An air piston is needed for a honed 10 mm bore at up to 8 bar in either direction, 10,000 a year. With its front face as datum, it sits on a 3.47 mm rod spigot, sealed to it with anaerobic compound, against a 5.8 mm sleeve, and the spigot's hollow end is flared over its rear face into a 90 degree cone 4.7 mm across; it carries a double-acting seal for a groove 6.6 mm in diameter and 2 mm wide, and a split guide ring 8.2 mm inside and 1.8 mm wide that stands out to 9.85 mm. The rod's bushes lie ahead of it, and a polyurethane ring 5.8 mm across can strike its rear face.

Two grooves and three lands set the length: 2 × 2 + 3 × 0.8 = 6.4 mm. The outside is 9.6 mm, so the guide ring, which stands out 0.125 mm, meets the bore before the metal does.

The seal groove comes first and the 8.2 mm guide groove behind it. That puts the guide ring as far as possible from the rod's bushes, where it controls tilt best.

The 3.5 mm bore ends in a 90 degree countersink 4.7 mm wide, which the flared spigot fills. The flare pulls the piston forward and leaves the rear face flat for the polyurethane ring. At the front the bore is broken by 0.3 mm.

6061-T6 is light and turns cleanly. Outside, grooves and bore are cut in one chucking, so the seal runs true to the rod.

The part in CadQuery (millimetres):

```python
"""Piston. Along z from its front face: seal groove, then wear ring groove."""

import cadquery as cq

EDGE = 0.3  # broken edges and lead-ins
PISTON_D, PISTON_BORE = 9.6, 3.5
PISTON_LAND, PISTON_GROOVE_W = 0.8, 2
PISTON_SEAL_GROOVE_D, WEAR_GROOVE_D = 6.6, 8.2
PISTON_L = 3 * PISTON_LAND + 2 * PISTON_GROOVE_W
RIVET_D = 4.7

grooves = (
    cq.Workplane("XZ")
    .pushPoints([
        (PISTON_SEAL_GROOVE_D / 2, PISTON_LAND),
        (WEAR_GROOVE_D / 2, PISTON_L - PISTON_LAND - PISTON_GROOVE_W),
    ])
    .rect(PISTON_D / 2, PISTON_GROOVE_W, centered=False)
    .revolve(360, (0, 0, 0), (0, 1, 0))
)

piston = (
    cq.Workplane("XY")
    .circle(PISTON_D / 2)
    .extrude(PISTON_L)
    .edges("%CIRCLE")
    .chamfer(EDGE)
    .cut(grooves)
    .faces(">Z")
    .workplane(origin=(0, 0, PISTON_L))
    .cskHole(PISTON_BORE, RIVET_D, 90)
    .faces("<Z")
    .edges(cq.selectors.RadiusNthSelector(0))
    .chamfer(EDGE)
)

result = piston
```
